- Lid of the connection box at the rear of a robot's base; it carries the socket for the motors' supply.
- Datum: centre of the box's rim, x along the long side. The rim is 170 × 140 mm outside with 9 mm corners, and only 5 mm wide between its screw bosses.
- M5 threads in the rim at x ±76, y ±61, and at x 0, y ±61.
- The box is of cast aluminium, and earthed through the screws that hold it to the base. The socket carries 400 V.
- Between rim and lid lies a rubber seal 1.5 mm thick, 60 Shore A, to be squeezed by 0.3 mm.
- Socket, centred: body 84 × 34 behind its flange, four M4 screws at 103 × 32.
- IP65, hosing, 10 to 55 °C; the cable's plug is pulled by hand at service.
- One per robot, 400 a year.

Six screws must squeeze a narrow rubber seal all round, and the longest gap between them is 122 mm. The lid's stiffness therefore decides its thickness. At 8 mm I estimate that the rubber keeps 12% of squeeze midway, from 20% at the screws; a 4 mm plate would bend eight times as much. The sealing is still to be tested.

A flat plate of 6061-T6 is laser cut to the rim's outline, with an 86 × 36 opening that leaves 1 mm round the socket's body. The thickness also gives the four M4 holes 8 mm of thread, so the socket is changed from outside without nuts. The six M5 holes are plain, 5.5 mm.

The edges are tumbled, and powder coating protects the plate from hosing. But coating and rubber also part the lid from the earthed box: under plain screw heads it would have no sure earth, and a loose 400 V core could make it live. So all six lid screws have zinc-plated M5 toothed washers under their heads, which bite through the coating, and they go into bare threads, without thread lock. The box's designer is asked to keep these six threads free of coating. As the rubber limits the screws' pull, the earth from lid to box is to be measured on every robot, and again whenever the lid has been off: at most 0.1 ohm.

The part in build123d (millimetres):

```python
"""Motor box lid."""

import math
from functools import cache
from typing import NamedTuple
from build123d import *

Y = Vector(0, 1, 0)
Z = Vector(0, 0, 1)
PITCH = {3: 0.5, 4: 0.7, 5: 0.8, 6: 1, 8: 1.25, 10: 1.5, 12: 1.75, 16: 2}
CLEARANCE = {3: 3.4, 4: 4.5, 5: 5.5, 6: 6.6, 8: 9, 10: 11, 12: 13.5, 16: 17.5}
SUNK_HEAD = 2.24  # ISO 10642, in diameters
DRILL_POINT = 140
STOCK = 3  # left on castings for machining
BOX = (170, 140, 100)
LID_SCREWS = (152, 122)
LID_T = 8
MOTOR_SOCKET_CUT, MOTOR_SOCKET_SCREWS = (86, 36), (103, 32)  # heavy-duty housing, size 16 B


def grid(size, z=0.0, x=0.0):
    return [Vector(x + a * size[0] / 2, b * size[1] / 2, z) for a, b in ((1, 1), (-1, 1), (-1, -1), (1, -1))]


def outline(corners, plane=Plane.XY):
    """A face through corners (u, v) or (u, v, radius)."""
    face = Face(Wire.make_polygon([(*c[:2], 0) for c in corners]))
    for c in corners:
        if len(c) > 2:
            face = face.fillet_2d(c[2], [face.vertices().sort_by_distance((*c[:2], 0))[0]])
    return plane * face


def turn(profile, plane=Plane.XY, mode=Mode.ADD, arc=360):
    """Revolves a half section (radius, height) about the plane's normal."""
    revolve(outline(profile, Plane(plane.origin, plane.x_dir, -plane.y_dir)), Axis(plane.origin, plane.z_dir), arc, mode=mode)


def ring(bore, d, z0, z1):
    return [(bore / 2, z0), (d / 2, z0), (d / 2, z1), (bore / 2, z1)]


class Flat(NamedTuple):
    """A round machined face; inside "open" there is no metal to cut. out points away from the metal."""
    name: str
    at: Vector
    out: Vector
    d: float
    open: float = 0


class Bore(NamedTuple):
    """A fitting bore with a lead-in chamfer, opened from a cored or earlier hole."""
    name: str
    at: Vector
    out: Vector
    d: float
    depth: float
    cored: float = 0
    lead: float = 1
    through: bool = False


class Holes(NamedTuple):
    """A pattern of holes: "drill", "tap", "ream" or "flat" (a spot face or counterbore)."""
    name: str
    points: list
    out: Vector
    d: float
    depth: float
    kind: str = "drill"
    through: bool = False
    fine: float = 0
    sink: float = 0
    point: float = DRILL_POINT

    @property
    def pitch(self):
        return self.fine or PITCH[self.d]

    @property
    def drill(self):
        return round((self.d - self.pitch) * 10 + 0.01) / 10 if self.kind == "tap" else self.d - 0.2 * (self.kind == "ream")

    @property
    def drilled(self):
        return self.depth + (0 if self.through else 3 * self.pitch if self.kind == "tap" else 2 * (self.kind == "ream" and self.point == DRILL_POINT))


def machine(*features):
    """Cuts flats, bores and holes into the piece that is being built."""
    for f in features:
        if isinstance(f, Flat):
            turn(ring(f.open, f.d, 0, 2 * STOCK), Plane(f.at, z_dir=f.out), Mode.SUBTRACT)
        elif isinstance(f, Bore):
            mouth = [(f.d / 2 + f.lead, 0), (f.d / 2, -f.lead)] if f.lead else [(f.d / 2, 0)]
            turn([(0, 0), *mouth, (f.d / 2, -f.depth), (0, -f.depth)], Plane(f.at, z_dir=f.out), Mode.SUBTRACT)
        else:
            mouth = [(f.sink / 2, 0), (f.d / 2, (f.d - f.sink) / 2)] if f.sink else [(f.d / 2, 0)]
            point = f.drilled + f.drill / 2 / math.tan(math.radians(f.point / 2))
            pilot = [(f.drill / 2, -f.depth), (f.drill / 2, -f.drilled)] if f.drilled > f.depth else []
            floor = [(0, -f.depth)] if f.through or f.kind == "flat" else [*pilot, (0, -point)]
            hole = Solid.revolve(outline([(0, 0), *mouth, (f.d / 2, -f.depth), *floor], Plane.XZ), 360, Axis.Z)
            with Locations(*standing(f)):
                add(hole, mode=Mode.SUBTRACT)


def standing(holes, above=0.0):
    """A place on each hole of a pattern, z out of the metal."""
    return [Plane(p + holes.out * above, z_dir=holes.out).location for p in holes.points]


def screw_holes(name, points, screw, thickness, sunk=False, out=Z):
    return Holes(name, points, out, CLEARANCE[screw], thickness, through=True, sink=SUNK_HEAD * screw * sunk)


LID_POINTS = [*grid(LID_SCREWS), *(Y * s * LID_SCREWS[1] / 2 for s in (1, -1))]
LID_FIXING = screw_holes("lid screws", [p + Z * LID_T for p in LID_POINTS], 5, LID_T)  # toothed washers under the heads earth the lid
MOTOR_LID_HOLES = [Holes("socket screws", grid(MOTOR_SOCKET_SCREWS, LID_T), Z, 4, LID_T, "tap", True), LID_FIXING]


def lid_outline():
    with BuildSketch() as plan:
        RectangleRounded(*BOX[:2], 9)
    return plan.sketch


@cache
def make_motor_box_lid():
    with BuildPart() as part:
        extrude(lid_outline(), LID_T)
        with BuildSketch():
            RectangleRounded(*MOTOR_SOCKET_CUT, 3)
        extrude(amount=LID_T, mode=Mode.SUBTRACT)
        machine(*MOTOR_LID_HOLES)
    return part.part


result = make_motor_box_lid()
```
